This plate hangs an etcher's upper electrode from four ball screws that move it 50 mm up and down against 4.9 kN of vacuum pull; 60 are needed a year, and each must fit a 366 mm square. From the electrode's axis, with x to the right and y to the rear, the housing below has a rim of 216 to 250 mm diameter with four M6 threads on a 233 mm circle, on the axes; the nuts stand at x and y = ±152 mm, with 28 mm bodies above 48 mm flanges that bear from below and have M5 threads 19 mm to each side in x. The plate must pass a fixed 42 mm motor at (152, -102) and two limit switches that look toward -x from x = 50 at y = 150, their bracket 26 mm wide and their cables turning to the rear before x = 140, while a 26 mm stem and hoses on a 36 mm radius rise through its middle and an RF case on top needs M4 threads at (±100, ±90).

Each corner hangs on one nut, so it takes 4.9 / 4 = 1.2 kN, and the plate must carry that inward to the housing. I mill it from 20 mm 6061-T6, 360 mm square, and anodise it black.

- **Strength:** a cut through the middle is weakest, where opening and screw holes leave 218 mm. (2 x 1225 x 152 - 1225 x 116.5) / (218 x 20² / 6) = 16 MPa, which is low.
- **Openings:** 120 mm in the middle for stem and hoses, and a 46 mm wide notch that clears the motor by 2 mm each side.
- **Switch notch:** its edge at x = 49 passes the switches at 1 mm and serves as their target. The notch also takes away one nut's inner screw seat and opens that nut's bore at the side. I accept this: the vacuum presses the plate onto the flange, and the outer screw keeps the nut from turning.
- **Housing screws:** sunk 11 mm, so their heads lie below the RF case. 9 mm of plate remains under them.

The part in OpenSCAD (millimetres):

```openscad
// Gap plate.

$fn = 96;
eps = 0.01;

CLEAR_5 = 5.5;
CLEAR_6 = 6.6;
PITCH = 380;
HALF = PITCH / 2;
GAP_PLATE_T = 20;
CHAIN_PITCH = 8;
GAP_SCREW_X = 19 * CHAIN_PITCH;
GAP_SCREWS = [for (s = [[1, -1], [1, 1], [-1, 1], [-1, -1]]) s * GAP_SCREW_X];
GAP_TEETH = [60, 40];
GAP_MOTOR = [GAP_SCREW_X, (GAP_TEETH[0] + GAP_TEETH[1]) / 2 - GAP_SCREW_X];
NUT_SCREWS = [[-19, 0], [19, 0]];
MATCH_SCREWS = [for (x = [-100, 100], y = [-90, 90]) [x, y]];
LIMIT_X = 60;
LIMIT_Y = 150;

function circle_of(d, count) =
    [for (k = [0 : count - 1]) d / 2 * [cos(360 * k / count), sin(360 * k / count)]];

HOUSING_BOLTS = circle_of(233, 4);

module oblong(u0, u1, v0, v1, radius) {
    offset(r = radius)
        offset(delta = -radius)
            translate([u0, v0])
                square([u1 - u0, v1 - v0]);
}

// A window through the plate
module window(u0, u1, v0, v1, radius) {
    translate([0, 0, -eps])
        linear_extrude(GAP_PLATE_T + 2 * eps)
            oblong(u0, u1, v0, v1, radius);
}

// Holes from the top face, through the plate unless a depth is given
module bore(d, at = [[0, 0]], depth = GAP_PLATE_T + eps) {
    for (p = at)
        translate([p[0], p[1], GAP_PLATE_T - depth])
            cylinder(d = d, h = depth + eps);
}

x = GAP_MOTOR[0];
y = GAP_MOTOR[1];

difference() {
    linear_extrude(GAP_PLATE_T)
        oblong(-180, 180, -180, 180, 8);

    window(x - 23, 200, y - 23, y + 23, 10);
    bore(120, $fn = 192);
    bore(28.1, GAP_SCREWS);
    window(LIMIT_X - 11, LIMIT_X + 80, LIMIT_Y - 16, HALF, 6);  // its edge passes the limit switches
    bore(CLEAR_5, [for (at = GAP_SCREWS, p = NUT_SCREWS) at + p]);
    bore(CLEAR_6, HOUSING_BOLTS);
    bore(11, HOUSING_BOLTS, 11);
    bore(4, MATCH_SCREWS, 12);
}
```
